Please design the free-side arm of a camera yoke under a drone. The camera head is carried entirely by a motor on the other side. Here the arm should only catch the head if it is knocked, let its video lead out, and stop it from turning more than 95° either way.

Origin: tilt axis, middle of the head; x along the axis, negative toward this arm; y rearward, z up. The head's face is at x = −14.5. From it a hollow stub, 11 mm across, reaches to x = −22.5. A lug on that face, 20° wide and between radii 9.5 and 12 mm, reaches to x = −16 and points forward when the camera is level.

A level plate above has its underside at z = 37, with 2.4 mm holes at x = −21.5, y = 13 and 27. The motor pushes the lug with 0.012 N m at most. Sixty a year.

If this arm also held the stub, three supports would have to line up, and a printed yoke can't promise that. So the stub runs in a 13 mm hole with 1 mm of air all round, and touches only after a knock. The hole goes right through, which lets the lead out along the axis.

The stop is a raised arc on the inner face, at the lug's own radii and centred to the rear. It spans 360 − 2 × 95 − 20 = 150°, so the lug meets either end after 95°. It is 1.5 mm high. That leaves 0.5 mm to the head and overlaps the lug by 1 mm. The motor's push there is only 0.012 / 0.0108 = 1.1 N.

A 25 mm boss and a 6 mm cheek lead up and back to the plate, where two tapping screws enter 1.8 mm pilots. It is printed solid in ASA on the boss's outer face, stop upward, with support under the cheek and no tool to pay for.

The model, in OpenSCAD:

```openscad
// Idler arm.

$fn = 96;
eps = 0.01;

PLATE_T = 1.5;
THIN = 2;
LEAD_IN = 0.5;
TAPPING_PILOT = 1.8;
DECK_Z = 136;
FRAME_GAP = 40;
CEILING_Z = DECK_Z - PLATE_T;
FLOOR_Z = CEILING_Z - FRAME_GAP;
BELLY_Z = FLOOR_Z - PLATE_T;
PITCH_Y = -83;
PITCH_Z = 38;
PITCH_RANGE = 90;
DAMPER_H = 14;
GIMBAL_Y = -63;
GIMBAL_Z = BELLY_Z - THIN - DAMPER_H;
YOKE_IN = 16.5;
YOKE_OUT = 26;
YOKE_BOSS_D = 25;
YOKE_FOOT = 24;
YOKE_SCREW_PITCH = 14;
YOKE_TOP = GIMBAL_Z - THIN - PITCH_Z;
YOKE_BACK = GIMBAL_Y - PITCH_Y;
YOKE_SCREW_X = 21.5;
HEAD_X = 14.5;
STUB_D = 11;
STUB_GAP = 1;
YOKE_T = YOKE_OUT - YOKE_IN;

function unit(v) = v / norm(v);

function arc(centre, r, from, to, steps) =
    [for (i = [0:steps]) let (a = from + (to - from) * i / steps) centre + r * [cos(a), sin(a)]];

// The arc that rounds the convex corner p between its neighbours a and b, counterclockwise.
function corner_arc(a, p, b, r) =
    let (
        u = unit(a - p),
        v = unit(b - p),
        half = acos(u * v) / 2,
        centre = p + unit(u + v) * r / sin(half),
        start = p + u * r / tan(half) - centre,
        from = atan2(start[1], start[0])
    )
    arc(centre, r, from, from + 180 - 2 * half, 16);

// A polygon of [x, y, corner radius].
module rounded(corners) {
    n = len(corners);
    xy = [for (c = corners) [c[0], c[1]]];
    polygon([
        for (i = [0:n - 1])
            each corners[i][2] > 0
                ? corner_arc(xy[(i + n - 1) % n], xy[i], xy[(i + 1) % n], corners[i][2])
                : [xy[i]]
    ]);
}

// Stands its children on the YZ plane at x, their z along +x.
module on_yz(x) {
    translate([x, 0, 0]) rotate([90, 0, 90]) children();
}

// A round boss with its outer edge filleted.
module boss(r, h, fillet_r) {
    rotate_extrude()
        polygon(concat(
            [[0, 0]],
            arc([r - fillet_r, fillet_r], fillet_r, -90, 0, 24),
            [[r, h], [0, h]]
        ));
}

// A cheek from the gimbal plate down to a round boss on the pitch axis.
module yoke_arm() {
    r = YOKE_BOSS_D / 2;
    difference() {
        union() {
            on_yz(-YOKE_OUT) boss(r, YOKE_T, 2);
            on_yz(-YOKE_OUT + 1.5)
                linear_extrude(YOKE_T - 3.5)
                    rounded([
                        [-r / 2, r / 4, 0],
                        [r / 4, -r / 2, 0],
                        [YOKE_BACK + YOKE_FOOT / 2, YOKE_TOP - 8, 6],
                        [YOKE_BACK + YOKE_FOOT / 2, YOKE_TOP, 0],
                        [YOKE_BACK - YOKE_FOOT / 2, YOKE_TOP, 0],
                        [YOKE_BACK - YOKE_FOOT / 2, YOKE_TOP - 7, 0],
                        [-r / 2, YOKE_TOP - 16, 6]
                    ]);
        }
        for (end = [-1, 1])
            translate([-YOKE_SCREW_X, YOKE_BACK + end * YOKE_SCREW_PITCH / 2, YOKE_TOP - 7.5])
                cylinder(d = TAPPING_PILOT, h = 7.5 + eps);
    }
}

// radii shared by the stop and the head's lug, and that lug's width in degrees
STOP_R = [9.5, 12];
STOP_LUG = 20;

module sector(radii, angle, middle) {
    from = middle - angle / 2;
    to = middle + angle / 2;
    polygon(concat(
        arc([0, 0], radii[1], from, to, 60),
        arc([0, 0], radii[0], to, from, 60)
    ));
}

difference() {
    union() {
        yoke_arm();
        on_yz(-YOKE_IN - eps)
            linear_extrude(YOKE_IN - HEAD_X - 0.5 + eps)
                sector(STOP_R, 360 - 2 * (PITCH_RANGE + 5) - STOP_LUG, 0);
    }
    bore_r = STUB_D / 2 + STUB_GAP;
    on_yz(-YOKE_OUT - eps)
        cylinder(r = bore_r, h = YOKE_T + 2 * eps);
    on_yz(-YOKE_IN - LEAD_IN)
        cylinder(r1 = bore_r, r2 = bore_r + LEAD_IN + eps, h = LEAD_IN + eps);
}
```
